A plastic lever turns on a plastic stem in a laboratory tap. The pivot between them is needed 20,000 times a year.

- Lever: two cheeks, 16 mm over their outer faces, with a 7.3 mm slot between. Holes of 4.1 mm, sunk 1.2 mm deep and 6.2 mm wide on both outsides.
- Stem in the slot: 7 mm thick, with a 4.2 mm eye.
- Load on the pivot: up to 41 N while the lever turns through 120°, and about 140 N when it is pushed hard against its stop.
- Nothing may stand proud of the cheeks, and it must not work loose or come out in a user's hand.
- Splashes, and steam at 121 °C.

It must stay in for good and lie flush, so I make it a semi-tubular rivet: headed from stainless wire, pushed through, and its hollow tail rolled over. A plain pin with a clip would be one more piece and would need more depth.

Strength does not set the 4 mm diameter. In double shear 140 N gives under 6 MPa. What matters is the plastic: 41/(4 × 7) = 1.5 MPa on the stem's eye, low enough for wear.

The head is 6 mm across and 1.2 mm high, and fills its sink. Under it are 13.6 mm, the distance between the two sunk floors. The tail rolls out to 5.5 mm and 0.5 mm high, inside its own sink. The 2.8 mm bore goes 2 mm into the far cheek, which is 3.15 mm thick there, so the pin is solid where it is sheared. Grade 304, passivated, stands the steam.

The part in CadQuery (millimetres):

```python
"""Pin. From under its head, with its tail rolled over."""

import cadquery as cq

PIN_HEAD = 6
PIN_D, PIN_HEAD_H, TAIL_BORE, TAIL_DEPTH, TAIL_D, TAIL_T = 4, 1.2, 2.8, 2, 5.5, 0.5  # a semi-tubular rivet, sunk in both cheeks
FOOT_W = 16
PIN_L = FOOT_W - 2 * PIN_HEAD_H

floor = TAIL_DEPTH - PIN_L
pin = (
    cq.Workplane("XZ")
    .polyline([
        (0, PIN_HEAD_H), (PIN_HEAD / 2, PIN_HEAD_H), (PIN_HEAD / 2, 0), (PIN_D / 2, 0), (PIN_D / 2, -PIN_L), (TAIL_D / 2, -PIN_L),
        (TAIL_D / 2, -PIN_L - TAIL_T), (TAIL_BORE / 2, -PIN_L - TAIL_T), (TAIL_BORE / 2, floor), (0, floor),
    ])
    .close()
    .revolve(360, (0, 0, 0), (0, 1, 0))
)
pin = pin.faces(">Z").edges().fillet(0.2)
pin = pin.faces("<Z").edges(cq.selectors.RadiusNthSelector(-1)).fillet(0.2)
pin = pin.faces("<Z").edges(cq.selectors.RadiusNthSelector(0)).fillet(TAIL_T)

result = pin
```
